- Ends a strut of a helicopter's payload frame, so that the strut can be bolted to the body and taken off again.
- The strut is a titanium grade 2 tube, 16 mm outside and 13 mm inside, cut square. Its end, on its axis, is the datum.
- The bolt is an M6 in a 6.4 mm hole, 16 mm beyond the datum and square to the axis.
- The mating ear is a flat plate 5 mm thick. Its near face lies 2.5 mm to one side of the tube's axis, and its rounded tip comes to 6 mm from the datum.
- Load along the strut: 2.2 kN, push or pull.
- Outdoors, with vibration.
- Ten per aircraft, 300 a year.

A flat plate 5 mm thick, centred on the tube, puts its face exactly against the ear. It is laser-cut from titanium grade 2, as it must be welded to a titanium tube.

A tongue 11.8 mm wide and 16 mm long slides into the tube. Across its corners it measures √(11.8² + 5²) = 12.8 mm in a 13 mm bore, so it centres itself, and only its turn about the tube's axis has to be set. The shoulders behind it are as wide as the tube and stop on its end, which sets the bolt's distance.

At the bolt the plate is 18.5 mm wide. That leaves 12.1 × 5 = 60 mm² beside the hole, so 2.2 kN gives 37 MPa there, and 73 MPa where the bolt bears. As the ear lies to one side, the load also steps 5 mm sideways, from the middle of one plate to that of the other. If both share the bending evenly, the eye takes 2.2 kN × 2.5 mm = 5.5 N m on 12.1 × 5² / 6 = 50 mm³, which adds 110 MPa. That makes 147 MPa beside the hole, against a yield strength of 275 MPa. The edges are tumbled after cutting.

CAD program (FreeCAD, mm):

```python
"""Strut eye. The bolt's hole is at the origin, with the plate's lower face on z = 0. The datum, the tube's end on its axis, is at (16, 0, 2.5), and the tube runs towards +x."""

import math
import FreeCAD as App
import Part
from FreeCAD import Vector

BRACE = (16, 1.5)
EAR_T = 5


def outline(corners):
    """A face from (x, y, corner radius) corners."""
    points = [Vector(c[0], c[1], 0) for c in corners]
    edges = []
    ends = []
    for i, corner in enumerate(corners):
        p = points[i]
        if len(corner) > 2 and corner[2]:
            r = corner[2]
            back = (points[i - 1] - p).normalize()
            ahead = (points[(i + 1) % len(points)] - p).normalize()
            half = back.getAngle(ahead) / 2
            start = p + back * (r / math.tan(half))
            end = p + ahead * (r / math.tan(half))
            middle = p + (back + ahead).normalize() * (r / math.sin(half) - r)
            edges.append(Part.Arc(start, middle, end).toShape())
            ends.append((start, end))
        else:
            ends.append((p, p))
    for i in range(len(ends)):
        edges.append(Part.LineSegment(ends[i - 1][1], ends[i][0]).toShape())
    return Part.Face(Part.Wire(Part.sortEdges(edges)[0]))


EYE_NECK = 16


def plate(face, thick, holes=()):
    """A flat piece with (x, y, diameter) holes."""
    piece = face.extrude(Vector(0, 0, thick))
    for x, y, d in holes:
        piece = piece.cut(Part.makeCylinder(d / 2, thick + 2, Vector(x, y, -1)))
    return piece


tongue = math.sqrt((BRACE[0] / 2 - BRACE[1]) ** 2 - EAR_T ** 2 / 4) - 0.1
side = [(-10, 10, 9), (EYE_NECK, BRACE[0] / 2), (EYE_NECK, tongue), (EYE_NECK + 16, tongue, 2)]

result = plate(outline(side + [(x, -y, *r) for x, y, *r in side[::-1]]), EAR_T, [(0, 0, 6.4)])
Part.show(result)
```
